We need 3,000 a year of the piece that closes the front of an actuator's hollow rod and takes the user's tool, which has an M6 stud entering up to 9 mm and is tightened against a 14 mm spanner. The rod is 15.95 mm in diameter and tapped M10 x 1 to 12.5 mm from its front face; a turning screw inside comes to within 10.8 mm of that face, and the bore holds grease that must stay in. The rod is pushed from behind through a close 16 mm bush with this piece already fitted, then pushes and pulls with up to 150 N, or 1.7 kN in a run onto a stop, in dry, slightly dusty air.

The head must follow the rod through its bush, so it is 15.8 mm in diameter, just under the rod. It is 4 mm long, and two flats 14 mm apart take 3.5 mm of that. The spanner must be a thin one, of 3 mm: an ordinary one would stand past the front face, in the way of a wide tool. I turn it from stainless 303 from both ends and then mill the flats, as it is handled and stays exposed.

The shank is M10 x 1 and ends 10.5 mm behind the head, 0.3 mm short of the screw at its closest. A relief of 8.6 mm diameter, 2 mm long, lets the head seat on the rod's face, and about eight turns engage.

The M6 thread is 10 mm deep and its drill goes to 12 mm. With the drill's point, 1 mm of metal is left at the bottom, so the rod's bore stays closed there. Thread locker on the M10 thread closes the way round the shank, and keeps the piece from working loose. The thinnest wall is 1.3 mm, where the relief passes over the M6 thread: 30 mm² there carries 1.7 kN at 57 MPa.

CAD program (CadQuery, mm):

```python
"""Rod end. z runs from the front face of its head toward the rod, whose own front face lies at z = END_HEAD."""

import cadquery as cq

LEAD_IN = 0.5  # chamfer of the head's front edge and of the M10 thread's start
EDGE = 0.3  # chamfer of the M6 thread's mouth
M6 = 6
BOLT_CORE = 5  # drill for the M6 thread
END_D, END_HEAD, END_FLATS, END_FLAT_LENGTH = 15.8, 4, 14, 3.5
END_THREAD, END_SHANK, END_RELIEF_D, END_RELIEF = 10, 10.5, 8.6, 2
TOOL_THREAD_DEPTH, TOOL_DRILL_DEPTH = 10, 12  # M6 for the user's tool

# head, relief and thread
end = (
    cq.Workplane("XY")
    .circle(END_D / 2)
    .extrude(END_HEAD)
    .faces(">Z")
    .workplane()
    .circle(END_RELIEF_D / 2)
    .extrude(END_RELIEF)
    .faces(">Z")
    .workplane()
    .circle(END_THREAD / 2)
    .extrude(END_SHANK - END_RELIEF)
    .faces("<Z or >Z")
    .edges()
    .chamfer(LEAD_IN)
)

# M6 thread with its chamfered mouth and the 118 degree drill point
bore = (
    cq.Workplane("XZ")
    .polyline(
        [
            (0, 0),
            (M6 / 2 + EDGE, 0),
            (M6 / 2, EDGE),
            (M6 / 2, TOOL_THREAD_DEPTH),
            (BOLT_CORE / 2, TOOL_THREAD_DEPTH),
            (BOLT_CORE / 2, TOOL_DRILL_DEPTH),
            (0, TOOL_DRILL_DEPTH + 0.3 * BOLT_CORE),
        ]
    )
    .close()
    .revolve(360, (0, 0), (0, 1))
)

# wrench flats
flats = (
    cq.Workplane("XY")
    .rarray(END_FLATS + END_D, 1, 2, 1)
    .box(END_D, END_D, END_FLAT_LENGTH, centered=(True, True, False))
)

result = end.cut(bore).cut(flats)
```
